- Bars a coolant valve's lever until the other coupling half is fully twisted home.
- Heights z run from the coupling's face into the body.
- Guide: 3 mm hole from z = 18.6 to 33.5, opening toward the face into a 4.8 mm pocket that starts at z = 13.1.
- The other half's lug slides in sideways under the pin. Its greased cone rises at 30 degrees to a top at z = 9.2 and must lift the pin 2.2 mm. Travel ends at 2.5 mm.
- Return spring: 4.5 mm outside, 8 mm long as fitted, pushing from z = 18.6 toward the face.
- The lever's tooth sweeps past behind the guide at up to z = 35.3, in a layer that starts 4.25 mm from the pin's axis. It must be blocked at rest and free after the lift. It may push with 120 N.
- The coupling's barrel is 6.5 mm from the axis on another side.
- 1,000 a year, greased at assembly.

The lug's top comes to z = 9.2, so a tip at z = 7.0 is lifted by the 2.2 mm asked. The tip is a cone, to ride up the lug.

Behind the guide sits a collar, 12.4 mm across. It reaches 1.95 mm into the tooth's layer and passes the barrel with 0.3 mm to spare. Being round, it works however the pin turns. At rest it fills z = 33.5 to 36 and blocks the tooth; lifted, its underside is at 35.7 and the tooth passes. A push of 120 N, 1.8 mm beyond the guide, bends the 2.95 mm shank with about 86 MPa.

A groove near the tip takes a retaining clip that carries the spring and meets the pocket's rim after 2.5 mm.

The pin is turned from stainless 304 and passivated. The grease is essential: with the tip about 11 mm outside a 15 mm guide at first contact, the pin would jam at a friction of roughly a third, which dry stainless exceeds.

The model, in CadQuery:

```python
"""Release pin."""

import cadquery as cq

FACE_GAP = 0.1
LUG_RIM = 1.5
LUG_CONE = (2, 1.7)
TRACK_Z = 6
LUG_UNDER = TRACK_Z + FACE_GAP
LUG_TOP = LUG_UNDER + LUG_RIM + LUG_CONE[1]
RELEASE_D, RELEASE_COLLAR, RELEASE_CONE, RELEASE_LIFT, RELEASE_TRAVEL = 3, (12.4, 2.5), (0.5, 0.8), 2.2, 2.5
RELEASE_TIP = LUG_TOP - FACE_GAP - RELEASE_LIFT
CLIP_GROOVE = 2.3
CLIP_T = 0.6
CLIP_Z = 10.6
GUIDE_Z = (CLIP_Z + RELEASE_TRAVEL, 33.5)
RELEASE_OUTSIDE = [(RELEASE_COLLAR[0], GUIDE_Z[1] + RELEASE_COLLAR[1]), (RELEASE_COLLAR[0], GUIDE_Z[1]), (RELEASE_D - 0.05, GUIDE_Z[1]),
                   (RELEASE_D - 0.05, RELEASE_TIP + RELEASE_CONE[1]), (RELEASE_CONE[0], RELEASE_TIP)]
RELEASE_GROOVE = (CLIP_GROOVE, CLIP_Z - CLIP_T, CLIP_Z + 0.05)


def turned(profile):
    """Revolves a list of (diameter, z) about the z axis."""
    points = [(0, profile[0][1]), *[(d / 2, z) for d, z in profile], (0, profile[-1][1])]
    return cq.Workplane("XZ").polyline(points).close().revolve(360, (0, 0), (0, 1))


def ring(inner, outer, z0, z1):
    return cq.Workplane("XY", origin=(0, 0, z0)).circle(outer / 2).circle(inner / 2).extrude(z1 - z0)


def groove(d, z0, z1):
    return ring(d, d + 10, z0, z1)


pin = turned(RELEASE_OUTSIDE).cut(groove(*RELEASE_GROOVE))

result = pin
```
